When a wheel drops into a hole, the rover's side frame may tilt only so far. A lever on the pivot axle then has to hit something solid on the chassis: this part, two a year. A bar across the chassis ties the two side frames, or rockers, together: one tips forward as the other tips back, and both reach their stops at once.

Heights count from the pivot's axis, depths outward from the chassis's end plate. The plate is 15 mm thick aluminium, reaches 62 mm to either side and ends 123 mm up. A bearing flange, 116 mm across and 12 mm deep, surrounds the axle. The lever is 16 mm thick and lies from 13.5 to 29.5 mm deep. It tapers from a hub of 40 mm radius to a tip of 12 mm radius, 100 mm up, and has straight flanks. An M10 bolt on the front arm's crank circles the pivot at 78 mm, and its end reaches in to 21 mm deep.

The lever must be stopped at 20.3° either side of upright, with 940 N m behind it, and often with a knock. The end plate is machined after welding, so holes for your part can be placed accurately.

Two cheeks on a common back stop the lever both ways. The lever's flank tapers by 16.3° from its axis, so at 20.3° it leans 4° outward. The cheeks are cut to the same 4° and meet it flat, not on an edge.

They touch some 88 mm from the pivot, so the force is 940 / 0.088 = 10.7 kN. On about 14.5 × 16 mm of contact that is 46 MPa. The cheeks are some 15 mm thick and stand 16 mm out from the back; bending at their root is about 55 MPa if the whole 45 mm length shares it. But the lever bears only on the lowest 16 mm, and if these stand alone it is 10.7 kN × 8.75 mm / (16 × 16² / 6 mm³), about 140 MPa. A knock can double that, to more than the 240 MPa that 6061 is sure to stand. That asks for 7075, milled from bar, and hard anodising against the knocks.

The back is 12 mm thick. Two M8 screws are sunk 8.5 mm into it, so the lever passes 1.5 mm in front. Two 8 mm dowels, not the screws, take the force: about 110 MPa of shear each. They sit 76 mm up, near the line of the blow, so it hardly twists the yoke. The foot starts at 62 mm, clear of the bearing flange. The cheeks start at 77 mm: their nearest corner is 89 mm from the pivot, and the crank's bolt sweeps out to 83 mm.

The part in CadQuery (millimetres):

```python
"""Stop yoke. The lever's flank meets each cheek flat"""

import math
import cadquery as cq

CLEAR = {3: 3.4, 4: 4.5, 5: 5.5, 6: 6.6, 8: 9, 10: 11, 12: 13}
END_HALF = 62
TIE_POINT = (66, 190)
FLANGE_SINK = (14, 8.5)  # diameter and depth that sink an M8 screw's head, since the stop lever passes over it
LEVER = (40, 100, 12)
YOKE, YOKE_BACK, YOKE_T = (62, 77, 122), 12, 28  # heights of its foot, of the cheeks' feet and of its top; the cranks' bolts pass under the cheeks
YOKE_X, YOKE_BOLT, YOKE_PIN, YOKE_DOWEL = 30, 106, 76, (8, 24)
BAR_Y = -295
BAR_Z = 200
BAR_H = 30
BAR_WALL = 3
TIE_X, BALL_SPACER = 485, (17, 4)
BALL = (12, 16, 22.2)  # bore, width, diameter; rod end M12
BAR_SWING = 7.5  # each way, until both rockers stand on their stops
TIE_FOOT = cq.Vector(TIE_X, -TIE_POINT[0], TIE_POINT[1])
PLUG_H = BAR_H - 2 * BAR_WALL - 0.3
PLUG_TOP = BAR_Z + BAR_H - BAR_WALL
TIE_HEAD = cq.Vector(TIE_X, BAR_Y, PLUG_TOP - PLUG_H - BALL_SPACER[1] - BALL[1] / 2)
TIE_LENGTH = (TIE_HEAD - TIE_FOOT).Length


def mirrored(points):
    return [*points, *((-x, y) for x, y in reversed(points))]


YOKE_BOLTS, YOKE_PINS = ([(side * YOKE_X, z) for side in (-1, 1)] for z in (YOKE_BOLT, YOKE_PIN))


def rocker_angle(swing):
    """Where a rocker stands when its end of the bar has swung so far to the rear."""
    x, y = TIE_X * math.cos(math.radians(swing)), BAR_Y + TIE_X * math.sin(math.radians(swing))
    crank, reach = math.hypot(TIE_FOOT.y, TIE_FOOT.z), math.hypot(y, TIE_HEAD.z)
    corner = math.acos((crank ** 2 + reach ** 2 - TIE_LENGTH ** 2 + (TIE_X - x) ** 2) / (2 * crank * reach))
    return round(math.degrees(math.atan2(TIE_HEAD.z, y) - corner - math.atan2(TIE_FOOT.z, TIE_FOOT.y)), 2)


ROCK = [rocker_angle(BAR_SWING), rocker_angle(-BAR_SWING)]  # one rocker meets its stop as the other does, so the bar takes none of that load

(hub, reach, tip), (foot, low, top) = LEVER, YOKE
lean = math.radians(ROCK[1] - ROCK[0]) / 2 - math.asin((hub - tip) / reach)
cheek = [(END_HALF, low), (END_HALF, top), *((hub / math.cos(lean) + z * math.tan(lean), z) for z in (top, low))]

yoke = (
    cq.Workplane("XY")
    .polyline(mirrored([(END_HALF - low + foot, foot), *cheek[:2]]))
    .close()
    .extrude(YOKE_BACK)
)
for side in (-1, 1):
    yoke = yoke.union(
        cq.Workplane("XY").polyline([(side * x, z) for x, z in cheek]).close().extrude(YOKE_T)
    )
yoke = (
    yoke.copyWorkplane(cq.Workplane("XY", origin=(0, 0, YOKE_BACK)))
    .pushPoints(YOKE_BOLTS)
    .cboreHole(CLEAR[8], FLANGE_SINK[0], FLANGE_SINK[1])
    .pushPoints(YOKE_PINS)
    .hole(YOKE_DOWEL[0])
)

result = yoke
```
